Everything that turns in a 400 W servo motor sits on this part, at up to 5000 rpm and 3.67 N m, with 245 N across it 15 mm in front of the mounting face and 98 N along it. Depths count back from that face: the driven hub has a 14 mm bore and a 5 mm key and is held by an M5 screw in the end at -30, and it must stop clear of a pilot that ends at -3; a 15 mm bore bearing lies from -1.5 to 9.5, held in front by a 15 × 1 mm circlip; rotor parts of 16 mm bore are pressed on from 16 to 61; a 12 mm bore bearing lies from 68 to 76. An encoder hub of 8 mm bore, with an M3 screw, seats on the end at 85 through a 4 × 8 mm shim, 0.1 to 1 mm thick. We need 20,000 a year.

Bending is greatest at the front bearing: 245 N × 19 mm on a 15 mm journal gives 14 MPa. Strength is no issue, so plain C45 does, and the bores of the neighbours set the diameters.

The shaft is turned from bar. A 19 mm collar from 9.5 to 16 mm is the stop for the front bearing on one side and for the rotor parts on the other, so those go on from the rear. The hub stops at a shoulder at -4.5, 1.5 mm clear of the pilot.

Bearings and encoder need all seats on one axis. The mouths of both end threads are therefore 60 degree centres, and the seats are ground between them. Reliefs 1 mm wide let the wheel run out at the shoulders. The rotor seat is 16.04 mm for a press fit. The keyway is 3 mm deep and 22.5 mm long, which puts about 15 MPa on the key's side at peak torque.

CAD program (OpenSCAD, mm):

```openscad
// Shaft. z = 0 lies in the flange's mounting face.

$fn = 96;
eps = 0.01;

LEAD_IN = 0.4;
M3 = 3;
M3_CORE = 2.5;
M5 = 5;
M5_CORE = 4.2;
DRILL_POINT = 140;
FRONT_BEARING = [15, 35, 11, 21.4, 6];  // 6202: bore, outside, width, inner ring's outside, ball
REAR_BEARING = [12, 28, 8, 17.1, 4.8];  // 6001, in the same order
FRONT_BEARING_AT = -1.5;
REAR_BEARING_AT = 68;
RETAINER_AT = FRONT_BEARING_AT + FRONT_BEARING[2];
SHAFT_CLIP_GROOVE = 14.3;
SHAFT_CLIP_SLOT = 1.1;
SHEET = 0.5;
SHEETS = 78;
STACK_AT = 19;
STACK = SHEET * SHEETS;
CORE_BORE = 16;
CORE_GRIP = 0.04;
BALANCE_T = 3;
SHAFT_D = 14;  // h6
SHAFT_OUT = 30;
SHOULDER_AT = -4.5;  // the driven hub stops here, clear of the pilot
JOURNAL_LEAD = 0.1;  // a shallow lead-in leaves the shoulder square
JOURNAL_LEAD_LENGTH = 0.8;
COLLAR_D = 19;
REAR_SHOULDER_D = 15;
JOURNAL_GRIP = 0.01;  // ground h5 from this size, the journals come within 0.001 of k5
RELIEF_WIDTH = 1;
RELIEF_DEPTH = 0.2;
STUB_D = 8;
STUB_PLAY = 0.01;
SHAFT_END_AT = 85;
KEY = 5;  // DIN 6885 section, keyway P9
KEY_LENGTH = 22.5;
KEY_FROM_TIP = 1.5;
KEYWAY_DEPTH = 3;
KEY_GRIP = 0.02;
TIP_THREAD = 10;
TIP_DRILL = 13;
STUB_THREAD = 8;
STUB_DRILL = 10;

// A blind thread with its tap drill, from z = 0 inward along +z.
// Each thread's mouth is a 60 degree centre for turning and grinding.
module tapped_hole(thread, core, tapped, drilled) {
    point = core / 2 / tan(DRILL_POINT / 2);
    rotate_extrude()
        polygon([
            [0, -eps],
            [thread / 2 + LEAD_IN + eps * tan(30), -eps],
            [thread / 2, LEAD_IN / tan(30)],
            [thread / 2, tapped],
            [core / 2, tapped],
            [core / 2, drilled],
            [0, drilled + point],
        ]);
}

CORE_SEAT_AT = STACK_AT - BALANCE_T;
CORE_SEAT_END = STACK_AT + STACK + BALANCE_T + 1;
REAR_JOURNAL_END = REAR_BEARING_AT + REAR_BEARING[2] + LEAD_IN;
KEY_AT = KEY_FROM_TIP + KEY_LENGTH / 2 - SHAFT_OUT;
SHAFT_STEPS = [  // diameter, from, to
    [SHAFT_D, -SHAFT_OUT, SHOULDER_AT],
    [FRONT_BEARING[0] + JOURNAL_GRIP, SHOULDER_AT, RETAINER_AT],
    [COLLAR_D, RETAINER_AT, CORE_SEAT_AT],
    [CORE_BORE + CORE_GRIP, CORE_SEAT_AT, CORE_SEAT_END],
    [REAR_SHOULDER_D, CORE_SEAT_END, REAR_BEARING_AT],
    [REAR_BEARING[0] + JOURNAL_GRIP, REAR_BEARING_AT, REAR_JOURNAL_END],
    [STUB_D - STUB_PLAY, REAR_JOURNAL_END, SHAFT_END_AT],
];
SHAFT_GROOVES = [  // diameter, from, width: the circlip's groove, then the grinding reliefs
    [SHAFT_CLIP_GROOVE, FRONT_BEARING_AT - SHAFT_CLIP_SLOT, SHAFT_CLIP_SLOT],
    [SHAFT_D - 2 * RELIEF_DEPTH, SHOULDER_AT - RELIEF_WIDTH, RELIEF_WIDTH],
    [FRONT_BEARING[0] - 2 * RELIEF_DEPTH, RETAINER_AT - RELIEF_WIDTH, RELIEF_WIDTH],
    [CORE_BORE - 2 * RELIEF_DEPTH, CORE_SEAT_AT, RELIEF_WIDTH],
    [REAR_BEARING[0] - 2 * RELIEF_DEPTH, REAR_BEARING_AT, RELIEF_WIDTH],
];

// Depth and length of the lead-in on the step that begins at start.
function step_lead_in(start) =
    start == SHOULDER_AT ? [JOURNAL_LEAD, JOURNAL_LEAD_LENGTH] : [LEAD_IN, LEAD_IN];

// Corners of the shaft from tip to stub, with a lead-in on every step that faces an end.
function shaft_outline() = [
    for (step = SHAFT_STEPS)
        let (r = step[0] / 2, start = step[1], end = step[2], lead = step_lead_in(start))
            each concat(
                start < CORE_SEAT_AT ? [[r - lead[0], start], [r, start + lead[1]]] : [[r, start]],
                end >= CORE_SEAT_AT ? [[r, end - LEAD_IN], [r - LEAD_IN, end]] : [[r, end]]
            )
];

module half_section() {
    difference() {
        polygon(concat([[0, -SHAFT_OUT]], shaft_outline(), [[0, SHAFT_END_AT]]));
        for (groove = SHAFT_GROOVES)
            translate([groove[0] / 2, groove[1]])
                square([COLLAR_D - groove[0] / 2, groove[2]]);
    }
}

module keyway() {
    width = KEY - KEY_GRIP;
    translate([0, SHAFT_D / 2 - KEYWAY_DEPTH, KEY_AT])
        rotate([-90, 0, 0])
            linear_extrude(KEY)
                hull()
                    for (side = [-1, 1])
                        translate([0, side * (KEY_LENGTH - width) / 2])
                            circle(d = width);
}

difference() {
    rotate_extrude() half_section();
    translate([0, 0, -SHAFT_OUT])
        tapped_hole(M5, M5_CORE, TIP_THREAD, TIP_DRILL);
    translate([0, 0, SHAFT_END_AT])
        rotate([180, 0, 0])
            tapped_hole(M3, M3_CORE, STUB_THREAD, STUB_DRILL);
    keyway();
}
```
